A screw cap for laboratory carboys needs a seal, 40,000 a year, that clips onto a plastic ring inside the cap, stays there when the cap is lifted and peels off with a finger for washing. Taking the ring's flat end as datum, the end spans 70.6 to 75.4 mm in diameter; a bead on its inside runs 1.2 mm up, then slopes back at 45° by 0.8 mm to a ring 1.6 mm thick, and the cap's wall leaves room out to 83 mm in diameter. The carboy's flat rim, 66 to 81 mm in diameter, turns against the seal as it closes and presses with about 285 N, or 790 N if overtightened wet, with no hard stop, and the seal must also bear 121 °C steam, ethanol and dilute bleach.

Silicone of 50 Shore A takes the steam and stretches enough to peel by hand. Moulding it gives a closed ring with no joint to leak.

The section is a channel 5 mm wide and 7 mm high. Below the ring's end it is 3 mm thick and half round, R2.5, so the rim first meets a narrow line and the contact widens and stiffens as the force rises; that replaces a hard stop. A squeeze of 0.6 mm is 20% of the thickness. Whether 285 N reaches it must be tested; I estimate 17%. The 790 N overload must be tested too.

Two legs, 1.3 mm thick at their roots and 4 mm high, grip the ring. The outer lip pinches it by about 0.3 mm, and a hook on the inner leg reaches 0.9 mm over the bead's edge. The channel's mouth flares at 30° to about 2.75 mm, so the 2.4 mm ring end spreads the legs as it is pushed in. The mould parts at the legs' ends, away from both sealing faces.

CAD program (FreeCAD, mm):

```python
"""Gasket."""

import math

import FreeCAD as App
import Part
from FreeCAD import Vector

SEAL_R = 36.5
SEAT_WIDTH = 2.4
BEAD, BEAD_HEIGHT = 0.8, 1.2  # inside the ring's end: it holds the gasket, and its 45 degree back lets the moulded cap strip off its own core
GASKET_THICK = 3  # under the seat
LEG, LEG_HEIGHT, GASKET_ROUND = 1.3, 4, 0.5
PINCH = 0.3  # of each leg on the ring, before its lip is rounded
LEG_LEAD = 30  # degrees from the axis: the channel's mouth flares, so that the ring's end spreads the legs
SEAT_INNER, SEAT_OUTER = SEAL_R - SEAT_WIDTH / 2, SEAL_R + SEAT_WIDTH / 2


def slope(angle):
    return math.tan(math.radians(angle))


def corner_arc(before, corner, after, radius):
    """Start, middle and end of the arc that rounds a corner."""
    u = (before - corner).normalize()
    v = (after - corner).normalize()
    half = u.getAngle(v) / 2
    reach = radius / math.tan(half)
    middle = corner + (u + v).normalize() * (radius / math.sin(half) - radius)
    return corner + u * reach, middle, corner + v * reach


inner, outer = SEAT_INNER - LEG, SEAT_OUTER + LEG
round_z, hook_r = (outer - inner) / 2 - GASKET_THICK, SEAT_INNER + BEAD + PINCH
lip_z, hook_z = LEG_HEIGHT - 2 * PINCH / slope(LEG_LEAD), BEAD_HEIGHT + BEAD
channel = [(SEAT_OUTER + PINCH, LEG_HEIGHT), (SEAT_OUTER - PINCH, lip_z), (SEAT_OUTER, 0), (SEAT_INNER, 0),
           (SEAT_INNER, BEAD_HEIGHT), (hook_r, hook_z), (hook_r - (LEG_HEIGHT - hook_z) * slope(LEG_LEAD), LEG_HEIGHT)]
points = [Vector(r, 0, z) for r, z in
          [(outer, round_z), (outer, LEG_HEIGHT), *channel, (inner, LEG_HEIGHT), (inner, round_z)]]

edges = []
last = points[0]
for before, corner, after in zip(points, points[1:], points[2:]):
    start, middle, end = corner_arc(before, corner, after, GASKET_ROUND)
    edges.append(Part.LineSegment(last, start).toShape())
    edges.append(Part.Arc(start, middle, end).toShape())
    last = end
edges.append(Part.LineSegment(last, points[-1]).toShape())
edges.append(Part.Arc(points[-1], Vector(SEAL_R, 0, -GASKET_THICK), points[0]).toShape())

section = Part.Face(Part.Wire(edges))
gasket = section.revolve(Vector(0, 0, 0), Vector(0, 0, 1), 360)

result = gasket
Part.show(result)
```
